- One sheet of the core that carries a servo rotor's magnets and takes their torque to the shaft.
- Shaft: ground seat of 42.07 mm diameter, no key.
- Magnets: eight to a ring, glued on. Their inner faces have a 51 mm radius and each covers 40.5°. They must be placed evenly without a gauge.
- The 45 mm core has two rings of magnets end to end, one turned 7.5° against the other.
- 55 N m peak over the whole core, 3,000 rpm, about 100 °C.
- The robot starts and stops all day, so weight far from the shaft costs torque.
- 540,000 sheets a year, 90 to a core.

At 540,000 a year the sheet belongs in a compound die, which cuts bore, holes and outline in one stroke and keeps them true to each other. The material is 0.5 mm electrical steel, M400-50A, and ninety sheets make the 45 mm.

The 42 mm bore grips the shaft by 0.07 mm. Without a keyway, half the stack can be pressed on 7.5° round from the other half, so one die serves both magnet rings.

Magnets of 40.5° leave 4.0 mm between them at 51 mm radius. Eight ribs, 3.6 mm wide and 1 mm high, fill that space to 0.2 mm a side and place the magnets.

Eight holes of 13 mm on a 35 mm radius take about 0.37 kg out of the core. They lie under the magnets' middles, where the flux divides and the ring behind carries least. 9.5 mm of steel remains outside them.

The part in build123d (millimetres):

```python
"""Rotor lamination."""

from build123d import *

SHEET = 0.5
POLES = 8
CORE_D = 102
CORE_BORE = 42
LOCATOR_W = 3.6
LOCATOR_H = 1
CORE_HOLE, CORE_HOLE_R = 13, 35

with BuildPart() as lamination:
    with BuildSketch():
        Circle(CORE_D / 2)
        with PolarLocations(CORE_D / 2, POLES, 180 / POLES):  # the magnets lie between these
            RectangleRounded(2 * LOCATOR_H, LOCATOR_W, 0.4)
        Circle(CORE_BORE / 2, mode=Mode.SUBTRACT)
        with PolarLocations(CORE_HOLE_R, POLES):
            Circle(CORE_HOLE / 2, mode=Mode.SUBTRACT)
    extrude(amount=SHEET)

result = lamination.part
```
